This tub joins the two sides of a tracked panel washer and holds its battery and electrics. Datum: hull centre, x forward, z up from the glass, mm.

Side plates 9.5 thick stand at y ±219.5 to ±229, tapped M5 below (x ±110, ±330) and at each end (z 85, 135). A deck lies on top at z 154, with M5 at (±353, ±210) and (±352, ±90/±108), and M4 at (−353, ±140/±156).

End faces at x ±370, as (y, z): M5 (±174/±214, 66), (±20, 57); M12 peg (72, 110), 55 N·m, spread by a washer 64 wide and 6.35 thick on each side of the wall; 16 mm union (195, 130); 17 mm D-sockets (−153/−182, 130); M6 (−213 front, 213 rear, 91).

Floor M4, as (x, y): (−220/−100, ±50), (67/243, −56/156), (±45/120/210, −197/−99), (−85, 145/195).

Wash water gets in. Stay 30 mm off the glass. Sixty a year.

The side plates already close two sides, so the tub needs only a floor, two end walls and something for the deck to rest on. One strip of 5052 sheet, 3 mm thick, gives all of that with four bends and no welding. At sixty a year, laser cutting places the many holes without a tool.

The top edges fold inward as 35 mm lips, which carry the deck and its screws. The floor's underside lies 38 mm above the glass. The sheet is 466 mm wide, so it runs 4 mm past the side plates.

Three millimetres is too thin for tapped holes that are used often. The M4 and M5 points that need a thread are therefore cut for clinch nuts. Holes for the side plates are 5.5 mm in the floor but 6.2 mm in the end walls, because a bend lies between the two rows and adds its error. The sockets get a flat that stops them turning. Four 12 mm drains near the corners let the water out.

The part in FreeCAD (millimetres):

```python
"""Tray."""

import math
import FreeCAD as App
import Part
from FreeCAD import Vector

THIN = 1.52
SHEET = 3.04
FRAME_T = 9.53
CLEAR = {3: 3.4, 4: 4.5, 5: 5.5, 6: 6.6, 8: 9, 10: 11, 12: 13}
WIDE_CLEAR = {4: 5.3, 5: 6.2}  # where a bend lies between the holes of one pattern
CLINCH_HOLE = {3: 4.2, 4: 5.4, 5: 6.4}
HULL_X = 370
HULL_Y = 229
TRAY_Y = 233
BELLY_Z = 38
RIM_Z = 154
TRAY_R = 4
LIP_X = 335
WALL_X, INSIDE_Y, FRAME_Y = HULL_X - SHEET, HULL_Y - FRAME_T, HULL_Y - FRAME_T / 2
DECK_Z = RIM_Z + SHEET
DRAIN_D = 12
FLOOR_SCREW_X, WALL_SCREW_Z = (-330, -110, 110, 330), (85, 135)
DECK_SCREWS = [(x, y) for x in (-353, 353) for y in (-210, 210)]
PORT_Z, SOCKET_Y, SOCKET_D, WATER_Y, BULKHEAD_D = 130, (-182, -153), 17, 195, 16
SOCKET_FLAT = 15.6 - SOCKET_D / 2  # SP17 cut-out: the flat keeps the socket from turning
COVER_Z = 244
REAR_COVER_X = (308, 334)
HINGE_Y, HINGE_LIFT, HINGE_HOLE = 148, 5, (14, 8)
REAR_SLOPE = math.atan2(COVER_Z - THIN - DECK_Z, REAR_COVER_X[1] - REAR_COVER_X[0])
HINGE_X = -REAR_COVER_X[1] + HINGE_LIFT / math.tan(REAR_SLOPE) - (HINGE_LIFT + THIN) / math.sin(REAR_SLOPE)
WHEEL_D = 138.2
BELT_BACK = 2
CUSHION_T = 15
PAD_T = 5
CUSHION_R = WHEEL_D / 2 + BELT_BACK
PAD_R = CUSHION_R + CUSHION_T
AXLE_Z = PAD_R + PAD_T
TENSION_BLOCK = (12.7, 25.4, 14, 45)
CLEVIS_SCREW = 20
CLEVIS_REACH, FOOT_REACH, LINK_Y = 28, 42, 194
ROCKER_AT, LINK_AT, STRUT_AT = Vector(352, 0, 174), Vector(HULL_X + CLEVIS_REACH, 0, 66), Vector(HULL_X + FOOT_REACH, 0, 57)
BLOCK_SCREW_Y = (90, 108)
PEG_Y = 72
PEG_Z = 110
BATTERY_AT = (-160, 0)
CRADLE_HOLES = [(x, y) for x in (-60, 60) for y in (-50, 50)]
CONTROLLER_AT = {"rear": (0, -148), "front": (165, -148)}
CONTROLLER_HOLES = [(x, y) for x in (-45, 45) for y in (-49, 49)]
BREAKER_AT, BREAKER_HOLES = (-85, 170), [(0, -25), (0, 25)]
BOX_AT = (155, 50)
BOX_LUGS = [(x, y) for x in (-88, 88) for y in (-106, 106)]
X = Vector(1, 0, 0)
Z = Vector(0, 0, 1)


def shifted(points, by):
    return [(x + by[0], y + by[1]) for x, y in points]


def rounded_box(x, y, low, high, r):
    """A box centred on the z axis, with its edges along y rounded."""
    box = Part.makeBox(2 * x, 2 * y, high - low, Vector(-x, -y, low))
    return box.makeFillet(r, [e for e in box.Edges if e.BoundBox.YLength > y])


LIP_NUTS = DECK_SCREWS + [(end * ROCKER_AT.x, side * y) for end in (-1, 1) for side in (-1, 1) for y in BLOCK_SCREW_Y]
HINGE_SCREWS = [(HINGE_X - HINGE_HOLE[0], side * HINGE_Y + k * HINGE_HOLE[1]) for side in (-1, 1) for k in (-1, 1)]
WALL_NUTS = [(y + k * CLEVIS_SCREW, z) for y, z in ((-LINK_Y, LINK_AT.z), (0, STRUT_AT.z), (LINK_Y, LINK_AT.z)) for k in (-1, 1)]
UNIT_SCREWS = [*shifted(CONTROLLER_HOLES, CONTROLLER_AT["rear"]), *shifted(CONTROLLER_HOLES, CONTROLLER_AT["front"]), *shifted(BREAKER_HOLES, BREAKER_AT)]
FLOOR_NUTS = UNIT_SCREWS + shifted(BOX_LUGS, BOX_AT) + shifted(CRADLE_HOLES, BATTERY_AT)
TENSION_Y = INSIDE_Y - TENSION_BLOCK[0] / 2

tray = rounded_box(HULL_X, TRAY_Y, BELLY_Z, RIM_Z, TRAY_R + SHEET)
tray = tray.cut(rounded_box(WALL_X, TRAY_Y + 1, BELLY_Z + SHEET, RIM_Z - SHEET, TRAY_R))
tray = tray.cut(Part.makeBox(2 * LIP_X, 2 * TRAY_Y + 2, SHEET + 2, Vector(-LIP_X, -TRAY_Y - 1, RIM_Z - SHEET - 1)))

depth = SHEET + 2  # 1 mm beyond each side of the sheet
holes = []
floor = [(CLEAR[5], [(x, y) for x in FLOOR_SCREW_X for y in (-FRAME_Y, FRAME_Y)]), (CLINCH_HOLE[4], FLOOR_NUTS),
         (DRAIN_D, [(x, y) for x in (-348, 348) for y in (-208, 208)])]
rim = [(CLINCH_HOLE[5], LIP_NUTS), (CLINCH_HOLE[4], HINGE_SCREWS)]
for z, patterns in ((BELLY_Z, floor), (RIM_Z - SHEET, rim)):
    for d, points in patterns:
        holes += [Part.makeCylinder(d / 2, depth, Vector(x, y, z - 1), Z) for x, y in points]

for end, x in ((1, WALL_X), (-1, -HULL_X)):
    wall = [(WIDE_CLEAR[5], [(y, z) for y in (-FRAME_Y, FRAME_Y) for z in WALL_SCREW_Z]), (CLINCH_HOLE[5], WALL_NUTS),
            (CLEAR[6], [(-end * TENSION_Y, AXLE_Z)]), (CLEAR[12], [(PEG_Y, PEG_Z)]), (BULKHEAD_D + 0.3, [(WATER_Y, PORT_Z)])]
    for d, points in wall:
        holes += [Part.makeCylinder(d / 2, depth, Vector(x - 1, y, z), X) for y, z in points]
    for y in SOCKET_Y:
        socket = Part.makeCylinder(SOCKET_D / 2 + 0.15, depth, Vector(x - 1, y, PORT_Z), X)
        flat = Part.makeBox(depth + 2, 2 * SOCKET_D, SOCKET_D, Vector(x - 2, y - SOCKET_D, PORT_Z + SOCKET_FLAT + 0.15))
        holes.append(socket.cut(flat))

result = tray.cut(holes)
Part.show(result)
```
